This part centres the live electrode in an earthed plasma torch and sets the air spinning round it: about 30 L/min, at up to 10 kV. Arc plasma burns ahead of it. Make 400 a year.

Distances run rearward from the shoulder of a ceramic liner, on which the part rests.

- Liner: bore 20 mm; its spigot, 22.8 mm across, reaches 7.6 mm.
- Earthed tube round both: bore 26 mm.
- Electrode holder: 12 mm across, with a 10 mm spring washer that bears at 8 mm. Its M5 stud passes through to a round contact block, 10 mm across, that starts at 20 mm. Two spanners tighten them against each other; the part must take none of that torque.
- O-ring, 21 x 2 mm: bears at 16 mm.
- Earthed seat behind it: bore 19 mm.
- Insulating sleeve: from 16 mm, outside 16 mm, bore 13.2 mm as far as 24.2 mm.

Surface paths from live metal to earth: about 15 mm in front, 12 mm behind.

Insulation at 10 kV next to an arc points to alumina. The ring is pressed, machined while still soft, and fired; only the rim, the O-ring's face and the skirt's end are then ground.

Six 1 mm holes pass the air. Their 4.7 mm² give 0.0005 / 4.7e-6 = 106 m/s at room density, and a slant of 30 degrees turns that into swirl. They lie 8.3 mm from the axis at mid-depth, so their slanted rear mouths are centred 8.6 mm out, between the sleeve, at 8 mm, and the seat's bore, at 9.5 mm.

A skirt 8 mm deep overlaps the liner's spigot. From holder to tube the surface path is 5.6 + 8 + 1.3 = 14.9 mm. Behind, a hub 13 mm across and 8 mm long gives 1.3 + 8 + 3 = 12.3 mm.

The contact block sits in a round pocket of 10.4 mm, where it can turn, so the spanners' torque does not reach the ceramic. Between washer and block, 12 mm of solid alumina takes the clamping force in compression, which ceramic bears well.

The model, in OpenSCAD:

```openscad
// Swirl ring. z runs rearward along the torch's axis; the liner's shoulder lies at z = 82.

$fn = 96;

CERAMIC_D = 25.8;
SKIRT_START = 82;
SWIRL_START = 90;
SWIRL_END = 98;
HUB_END = 106;
HUB_D = 13;
HUB_BORE = 5.2;
CERAMIC_EDGE = 0.3;
SKIRT_BORE = 23.2;
FIRED_PLAY = 0.4;  // round the contact block, whose pocket stays as fired
SWIRL_HOLES = 6;
SWIRL_HOLE_D = 1;
SWIRL_R = 8.3;
SWIRL_SLANT = 30;
CONTACT_D = 10;
CONTACT_START = 102;

eps = 0.01;

// A round piece on the axis, between two heights.
module turned(d, start, end) {
    translate([0, 0, start])
        cylinder(d = d, h = end - start);
}

module body() {
    // both outer edges chamfered
    hull() {
        turned(CERAMIC_D - 2 * CERAMIC_EDGE, SKIRT_START, SWIRL_END);
        turned(CERAMIC_D, SKIRT_START + CERAMIC_EDGE, SWIRL_END - CERAMIC_EDGE);
    }
    turned(HUB_D, SWIRL_START, HUB_END);
}

module swirl_holes() {
    translate([0, 0, (SWIRL_START + SWIRL_END) / 2])
        for (i = [0 : SWIRL_HOLES - 1])
            rotate([0, 0, i * 360 / SWIRL_HOLES])
                translate([SWIRL_R, 0, 0])
                    rotate([SWIRL_SLANT, 0, 0])
                        cylinder(d = SWIRL_HOLE_D, h = 2 * (SWIRL_END - SWIRL_START), center = true);
}

module swirl() {
    difference() {
        body();
        swirl_holes();
        turned(SKIRT_BORE, SKIRT_START - eps, SWIRL_START);
        turned(HUB_BORE, SWIRL_START - eps, HUB_END + eps);
        turned(CONTACT_D + FIRED_PLAY, CONTACT_START, HUB_END + eps);  // round, so that no torque passes through the ceramic
    }
}

swirl();
```
